- What it does: covers the service opening in the left wall of a machine cabinet and lets cooling air in.
- Datum: table's front edge (y, backward), shop floor (z), mm.
- Wall opening: y 172 to 890, z 225 to 601. The door's face stands 18 outside the wall.
- Two cam locks with 19 mm necks at (190, 585) and (872, 585).
- Two hooks, welded inside at y 202 and 860, hang on the opening's lower edge.
- A separate wavy rim is welded along the front edge: corners (120, 657), (78, 565), (94, 445), (14, 200), (90, 200), radii 150, 300 and 45.
- An earth stud is welded inside at (850, 300).
- Air: at least 50 cm² of openings that keep fingers out.
- Lifted off by one person. Indoors, metal dust. 100 a year.

A light cover that one person lifts off suggests thin sheet stiffened by its edges. It is 1.5 mm DC01, laser-cut, with 18 mm flanges at top, bottom and rear. The flanges also bridge the gap to the wall. The front edge is curved and cannot be folded, so it is cut to the wave and left for the welded rim. The top and bottom flanges stop just short of it. In front of y 90 the sheet follows the wave down to z 200, because the rim's foot lies at z 200 to 201.5 there. Cut off straight at z 203, where the bottom fold begins, it would leave a slit up to 1.5 mm wide from y 65 to 90 and nothing to weld to. A 0.3 mm cut parts this corner from the bottom flange, so that the flange can be folded.

The door spans z 200 to 660 and ends at y 915. It overlaps the opening by 25 mm at rear and bottom and 59 mm at the top, where the lock cams catch.

Air comes through 44 slots of 20 × 7 mm in three staggered rows. Each is about 1.3 cm², so they total 57 cm². At 7 mm wide they keep fingers out. The lock holes are 19.4 mm, 0.4 mm over the necks.

The part in build123d (millimetres):

```python
"""Left side door."""

from math import atan2, tan
from build123d import *

UP = Vector(0, 0, 1)
CUT = Mode.SUBTRACT
SEAM = 0.3
PANEL_T, PANEL_DEEP = 1.5, 18
PANEL_REAR, PANEL_Z = 915, (200, 660)
PANEL_LINE = [(120, PANEL_Z[1] - 3), (78, 565), (94, 445), (14, PANEL_Z[0]), (90, PANEL_Z[0])]
PANEL_RADII = (150, 300, 45)
SIDE_VENT, SIDE_VENT_PITCH, SIDE_VENT_ROW, SIDE_VENT_COUNT, SIDE_VENT_AT = (20, 7), 36, 24, 15, (540, 368)
LOCK_Y, LOCK_Z, LOCK_D = (190, 872), 585, 19


def bent_line(points, radii, shift=0):
    """The edges of a line with rounded corners, moved to its left by shift."""
    points = [Vector(p) for p in points]
    ways = [(b - a).normalized() for a, b in zip(points, points[1:])]
    lefts = [UP.cross(w) for w in ways]
    edges, start = [], points[0] + lefts[0] * shift
    for k, radius in enumerate(radii):
        turn = atan2(ways[k].cross(ways[k + 1]).Z, ways[k].dot(ways[k + 1]))
        setback = radius * tan(abs(turn) / 2)
        a, b = points[k + 1] - ways[k] * setback + lefts[k] * shift, points[k + 1] + ways[k + 1] * setback + lefts[k + 1] * shift
        edges += [Edge.make_line(start, a), Edge.make_tangent_arc(a, ways[k], b)]
        start = b
    return edges + [Edge.make_line(start, points[-1] + lefts[-1] * shift)]


def band(points, radii, t):
    """The section of bent sheet: one face follows the points and radii, the metal lies on their left."""
    near, far = bent_line(points, radii), bent_line(points, radii, t)
    ends = [Edge.make_line(near[0] @ 0, far[0] @ 0), Edge.make_line(near[-1] @ 1, far[-1] @ 1)]
    return Face(Wire(near + far + ends))


def behind(points, radii, rear, shift=0):
    """The area between a bent line and the upright line at rear."""
    edges = bent_line(points, radii, shift)
    a, b = edges[0] @ 0, edges[-1] @ 1
    return Face(Wire(edges + Wire.make_polygon([b, (rear, b.Y), (rear, a.Y), a], close=False).edges()))


def form(plane, section, start, end, mode=Mode.ADD):
    """Extrudes a section on a plane from start to end along the plane's normal."""
    extrude(plane.offset(start) * section, end - start, dir=plane.z_dir, mode=mode)


def box_in(x, y, radius=0, mode=Mode.ADD):
    """A rectangle between two values on each axis of the sketch."""
    with Locations((sum(x) / 2, sum(y) / 2)):
        if radius:
            RectangleRounded(x[1] - x[0], y[1] - y[0], radius, mode=mode)
        else:
            Rectangle(x[1] - x[0], y[1] - y[0], mode=mode)


def holes_in(points, d):
    with Locations(*points):
        Circle(d / 2, mode=CUT)


def slots_in(points, size):
    with Locations(*points):
        SlotOverall(*size, mode=CUT)


def vent_rows(at, pitch, row, count):
    """Three rows of slots; the middle one is staggered and has one fewer."""
    return [(at[0] + (k - (n - 1) / 2) * pitch, at[1] + r * row) for r, n in ((-1, count), (0, count - 1), (1, count)) for k in range(n)]


def make_right_side_door():
    """x backward, y up; the face lies on z = 0 and the flanges go toward the cabinet."""
    bend = 2 * PANEL_T
    low, high, rear = PANEL_Z[0] + bend, PANEL_Z[1] - bend, PANEL_REAR - bend
    with BuildPart() as door:
        with BuildSketch():
            add(behind(PANEL_LINE, PANEL_RADII, rear))
            box_in((PANEL_LINE[-1][0], rear), (0, low), mode=CUT)  # in front of the flange the sheet reaches down to the rim's foot
            slots_in(vent_rows(SIDE_VENT_AT, SIDE_VENT_PITCH, SIDE_VENT_ROW, SIDE_VENT_COUNT), SIDE_VENT)
            holes_in([(y, LOCK_Z) for y in LOCK_Y], LOCK_D + 0.4)
        extrude(amount=-PANEL_T)
        form(Plane.YZ, band([(PANEL_Z[1], -PANEL_DEEP), (PANEL_Z[1], 0), (high - 1, 0)], [bend], PANEL_T), PANEL_LINE[0][0] + 2, rear - 1)
        form(Plane.YZ, band([(low + 1, 0), (PANEL_Z[0], 0), (PANEL_Z[0], -PANEL_DEEP)], [bend], PANEL_T), PANEL_LINE[-1][0] + SEAM, rear - 1)
        form(Plane.XZ, band([(PANEL_REAR, -PANEL_DEEP), (PANEL_REAR, 0), (rear - 1, 0)], [bend], PANEL_T), 1 - high, -low - 1)
    return door.part


with BuildPart() as door:
    add(mirror(make_right_side_door(), Plane.XY, mode=Mode.PRIVATE))

result = door.part
```
